- A leak pan under a wafer-rinsing chamber needs its front edge closed, so that water runs to the gutter at the rear and not out over the operator's side.
- Datum: top face of the pan's floor, a 15 mm PP plate, and the front edge of the 4 mm steel base plate that lies on it.
- Two PP side kerbs, inner faces 361 mm apart, run forward to 5 mm in front of the base plate. They take their height from this piece.
- Above it, the bowl's sheet-steel support hangs 24 mm over the floor. It moves on rubber mounts.
- Load: standing water only, deionized, from a supply of at most 8 L/min.
- 300 a year, one for each of two chambers.

This is a dam, and the space above it sets its height. At 14 mm it rises 10 mm above the top of the steel base plate and leaves another 10 mm under the bowl's support, for movement on the rubber mounts.

The strip is 361 mm long and fits between the side kerbs, so each corner can be closed with one upright weld. It is 4 mm thick. Standing 1 mm in front of the base plate, it ends level with the side kerbs.

Polypropylene is the natural choice: floor and side kerbs are polypropylene, and a hot-gas weld along the foot makes a tight joint without sealant. Water 14 mm deep hardly loads it, so it needs no ribs. It is routed as a plain strip, without holes that could leak.

CAD program (build123d, mm):

```python
"""Front kerb, drawn lying on its back: y = 0 is its foot on the pan's floor, z = 0 its rear face, 1 mm in front of the base plate."""

from build123d import *

UP = (Align.CENTER, Align.CENTER, Align.MIN)
HEAD_HALF = 185
KERB = (4, 14)
KERB_X = HEAD_HALF - 0.5 - KERB[0]


def rect(x0, x1, y0, y1, r=0):
    return [(x0, y0, r), (x1, y0, r), (x1, y1, r), (x0, y1, r)]


def outline(corners):
    """A sketch through corners (x, y) or (x, y, radius)."""
    if sum(a[0] * b[1] - b[0] * a[1] for a, b in zip(corners, [*corners[1:], corners[0]])) < 0:
        corners = corners[::-1]
    with BuildSketch() as sketch:
        Polygon(*[c[:2] for c in corners], align=None)
        for x, y, r in [c for c in corners if len(c) > 2 and c[2]]:
            fillet(sketch.vertices().sort_by_distance((x, y, 0))[0], r)
    return sketch.sketch


def level(points, z):
    return [(x, y, z) for x, y in points]


def drill(places, d, depth, along=(0, 0, -1), mode=Mode.SUBTRACT):
    with Locations(*[Plane(p, z_dir=along).location for p in places]):
        Cylinder(d / 2, depth, align=UP, mode=mode)


def pad(corners, z0, z1, mode=Mode.ADD):
    extrude(Plane.XY.offset(z0) * outline(corners), amount=z1 - z0, mode=mode)


def plate(corners, t, *holes, windows=()):
    """A flat piece from z = 0 to t; holes are (diameter, places)."""
    with BuildPart() as piece:
        pad(corners, 0, t)
        if windows:
            extrude(Sketch([outline(window).face() for window in windows]), amount=t, mode=Mode.SUBTRACT)
        for d, places in holes:
            drill(level(places, t), d, t)
    return piece.part


result = plate(rect(-KERB_X, KERB_X, 0, KERB[1]), KERB[0])
```
